A toy dog's battery is unplugged for every charge, so its belly door is opened often. Only a tool may open it, and no small part may come loose. We need 200,000 a year.

Datum: centre of the opening on its seat, x to the tail, z into the dog, mm.

- Opening: 75.4 × 38.4 at the seat, corners about 4, widening outward; its rim is 1.7 deep at the rear end and about 4 in the middle of the front end, where the belly bulges.
- Rear end: a ledge 1.6 thick starts at x = 37.9. Above it are two windows, 5.6 wide, at y = ±8.
- Front end: a brass M2.5 thread at x = −33.4, y = 0, in a recess 7.8 across and 2 deep. The screw is a pan-head M2.5 × 8 with a 5 mm retaining washer. The washer, 0.5 thick, has a pocket 5.3 across and 0.8 deep in the recess's floor.
- Battery: its face lies 2 above the seat. A foam pad, 40 × 20 × 3, goes between, centred at x = −3.

One screw is quick to undo, so the rear end hooks in and only the front is screwed. The door is a 75 × 38 mm plate of ABS, 2 mm thick, with sides that narrow outward by 2° so that they draw from the mould.

Two hooks, 5 mm wide and 1.6 mm thick, reach about 2 mm over the ledge with 0.1 mm of play. Their tips lie wholly beyond the plate's end, so mould steel can rise under them from the outer side and no slide is needed.

The screw's head is about as high as the plate is thick. A cup, 7.5 mm wide and 2 mm high, stands on the inner face in the recess and gives the head a floor to bear on. The 2.7 mm hole lets the screw turn freely while its washer keeps it on the door. Five grooves, 0.4 mm deep, give a fingertip some grip.

The model, in CadQuery:

```python
"""Battery door."""

import cadquery as cq

BAY_WALL = 1.6
DOOR_X = 55
DOOR_L = 75
DOOR_W = 38
DOOR_T = 2
DOOR_CUP = 7.5
HOOKS = (-8, 8)
HOOK_W = 5
HOOK_T = 1.6
HOOK_L = 2.5
DOOR_SCREW_CLEAR = 2.7
DOOR_SCREW_WELL = 5.3
DOOR_SCREW_AT = (21.6, 0)

plate = cq.Sketch().rect(DOOR_L, DOOR_W).vertices().fillet(4)
door = cq.Workplane("XY").placeSketch(plate).extrude(-DOOR_T, taper=2)

# finger grip
grip = (
    cq.Workplane("XY", origin=(0, 0, -DOOR_T))
    .rarray(3, 1, 5, 1)
    .slot2D(16, 1.4, 90)
    .extrude(0.4)
)
door = door.cut(grip)

screw, end, under = (DOOR_SCREW_AT[0] - DOOR_X, 0), DOOR_L / 2, BAY_WALL + 0.1
hook = (
    cq.Workplane("XZ")
    .polyline([
        (end - 1.8, 0),
        (end, 0),
        (end, under),
        (end + HOOK_L, under),
        (end + HOOK_L, under + HOOK_T - 0.5),
        (end + HOOK_L - 0.5, under + HOOK_T),
        (end - 1.7, under + HOOK_T),
    ])
    .close()
    .extrude(HOOK_W / 2, both=True)
)
for y in HOOKS:
    door = door.union(hook.translate((0, y, 0)))

# a cup, which sinks the screw's head
cup = cq.Workplane("XY").moveTo(*screw).circle(DOOR_CUP / 2).extrude(DOOR_T, taper=1)
well = cq.Workplane("XY").moveTo(*screw).circle(DOOR_SCREW_WELL / 2).extrude(-DOOR_T - 1, taper=-1)
clear = (
    cq.Workplane("XY", origin=(0, 0, -1))
    .moveTo(*screw)
    .circle(DOOR_SCREW_CLEAR / 2)
    .extrude(DOOR_T + 2)
)
door = door.union(cup).cut(well).cut(clear)

result = door
```
